This is the fixed axle of a hub-motor wheel, 800 a year. Measure z outboard from the wheel's middle.

Neighbours, from inside to outside:
- Damper eye, bore 15, 14 wide, centred at −104.
- Arm clamp, bore 16, from −82 to −44. Its flat cap lies 6.8 from the axis, toward +x.
- Shaft seal for 17, −38 to −31.
- Bearing 17 × 40 × 12, −30 to −18; it locates the wheel.
- Stator carrier, bore 20, −6 to 11, with a 5 mm keyway toward +x.
- Shim and wave washer, together 1.9, then a second bearing, 18 to 30, which must slide.

A 7.5 mm cable enters at the inner end; its leads must come out between the first bearing and the carrier. Motor torque peaks at 15 N m. The tyre, radius 85, takes 260 N up and 180 N sideways at once. Dusty floors.

The cable decides the shape: the axle has to be a tube. A 9.5 mm bore leaves room for a sealing sleeve round the cable, and a cross hole of the same size lets the leads out at −12. That hole would weaken a 17 mm shaft, so it sits in a 23 mm collar, which is also the shoulder for bearing and carrier.

The worst section is at the clamp's outer face, where the 16 mm shaft has both bore and flat. There the moment is 260 × 44 + 180 × 85 = 26.7 N m, and the bending stress about 85 MPa. The motor's 15 N m adds about 25 MPa of shear, which makes √(85² + 3 × 25²) = 95 MPa, low for C45.

The flat takes the motor's reaction. A keyway 12 long and 3 deep drives the carrier, with a circlip groove outboard of it; a second groove keeps the damper's eye on.

It is turned and drilled from both ends, milled, hardened on the seal's track, then ground there and on its seats. The inboard seat is 17.00 for a press fit, the outboard one 16.99 so that its bearing slides.

Dust under the lip would groove soft C45, so the seal's track, −38 to −31, is induction hardened to 55 HRC, about 1 deep in a wall of 3.75, and plunge ground. The lip climbs from 16 to 17 on a smooth 19° taper, 1.5 long. A step with a plain lead-in would begin with a square edge 0.26 high, which can cut the lip as it goes on.

The part in CadQuery (millimetres):

```python
"""Axle."""

import cadquery as cq

CIRCLIPS = {15: (14.3, 1, 2.2, 3.6, 3.3), 20: (19, 1.2, 2.6, 4, 3.6)}  # DIN 471 by shaft: groove, thickness, back, lug, gap
LEAD_IN = 0.5
PRESS = 0.03
TRACK = 484
WHEEL_BEARING, BEARING_Z = (17, 40, 12), 18  # 6203
WHEEL_WAVE, WHEEL_SHIM_T = (24, 17.2, 0.25, 0.9), 1  # wave washer: outside, bore, sheet, fitted height (1.7 free)
STACK_HALF = 11
CARRIER_SEAT = -6
AXLE_D = 16
AXLE_FLAT = 6.8
AXLE_END = -115
AXLE_BORE = 9.5
AXLE_SEAT_D = 20
AXLE_EYE_D = 15
AXLE_PORT_Z = -12
SEAL_TAPER = 1.5  # length of the climb to the seal's track, which is induction hardened to 55 HRC and plunge ground
CARRIER_KEY, CARRIER_KEY_Z = (5, 12, 3), 2.5  # DIN 6885 width, length, depth in the shaft
DAMPER_X = 138
ARM_CLAMP_Z = (22, 60)
ROD_EYE_HALF = 7
WHEEL_OUT = TRACK / 2 - DAMPER_X


def keyseat(key, shaft_d, z):
    """A round-ended keyway in the +x side of a shaft."""
    width, length, depth = key
    return (
        cq.Workplane("YZ", origin=(shaft_d / 2 - depth, 0, z))
        .slot2D(length, width, 90)
        .extrude(shaft_d / 2 + depth)
    )


AXLE_SHOULDER, AXLE_GROOVE = ROD_EYE_HALF + 0.2 - WHEEL_OUT, -ROD_EYE_HALF - 0.2 - WHEEL_OUT
AXLE_FLAT_Z = (ARM_CLAMP_Z[0] - WHEEL_OUT - 0.1, ARM_CLAMP_Z[1] - WHEEL_OUT + 0.1)
AXLE_TIP = BEARING_Z + WHEEL_BEARING[2]
FLOAT_SEAT_D, FLOAT_SHOULDER = WHEEL_BEARING[0] - 0.01, BEARING_Z - WHEEL_WAVE[3] - WHEEL_SHIM_T
AXLE_STEPS = [
    (AXLE_EYE_D - 0.03, AXLE_END),
    (AXLE_D - 0.04, AXLE_SHOULDER),
    (WHEEL_BEARING[0], AXLE_FLAT_Z[1] + 2),
    (AXLE_SEAT_D + 3, -BEARING_Z),
    (AXLE_SEAT_D + PRESS, CARRIER_SEAT),
    (FLOAT_SEAT_D, FLOAT_SHOULDER),
]
AXLE_CLIP = (CIRCLIPS[AXLE_EYE_D][0], AXLE_GROOVE - CIRCLIPS[AXLE_EYE_D][1] - 0.1, AXLE_GROOVE)  # keeps the damper's eye on
CARRIER_CLIP = (CIRCLIPS[AXLE_SEAT_D][0], STACK_HALF, STACK_HALF + CIRCLIPS[AXLE_SEAT_D][1] + 0.1)  # keeps the warm carrier on its seat


def stepped(steps, end, bore=0, tapers={}):
    """The section of a shaft from its (diameter, where it begins), with a lead-in at every step up, or a taper where a length is given for the diameter."""
    points, sizes, levels = [], [0] + [d for d, _ in steps] + [0], [z for _, z in steps] + [end]
    for below, above, z in zip(sizes, sizes[1:], levels):
        lead = min(LEAD_IN, abs(above - below) / 4)
        if above in tapers:
            points += [(below / 2, z), (above / 2, z + tapers[above])]
        elif above > below:
            points += [(max(below, bore) / 2, z), (above / 2 - lead, z), (above / 2, z + lead)]
        else:
            points += [(below / 2, z - lead), (below / 2 - lead, z), (max(above, bore) / 2, z)]
    return points


AXLE_PROFILE = stepped(AXLE_STEPS, AXLE_TIP, AXLE_BORE, {WHEEL_BEARING[0]: SEAL_TAPER})  # the seal's lip goes on over the taper


def make_axle():
    axle = cq.Workplane("XZ").polyline(AXLE_PROFILE).close().revolve(360, (0, 0), (0, 1))
    for groove, start, end in (AXLE_CLIP, CARRIER_CLIP):
        ring = cq.Workplane("XY", origin=(0, 0, start)).circle(AXLE_D).circle(groove / 2).extrude(end - start)
        axle = axle.cut(ring)
    flat = (
        cq.Workplane("XY")
        .box(AXLE_D - AXLE_FLAT, 2 * AXLE_D, AXLE_FLAT_Z[1] - AXLE_FLAT_Z[0], centered=(False, True, False))
        .translate((AXLE_FLAT, 0, AXLE_FLAT_Z[0]))
    )
    port = cq.Workplane("YZ", origin=(0, 0, AXLE_PORT_Z)).circle(AXLE_BORE / 2).extrude(AXLE_SEAT_D)
    return (
        axle.cut(flat)
        .cut(keyseat(CARRIER_KEY, AXLE_SEAT_D, CARRIER_KEY_Z))
        .cut(port)  # the leads leave the bore here
    )


result = make_axle()
```
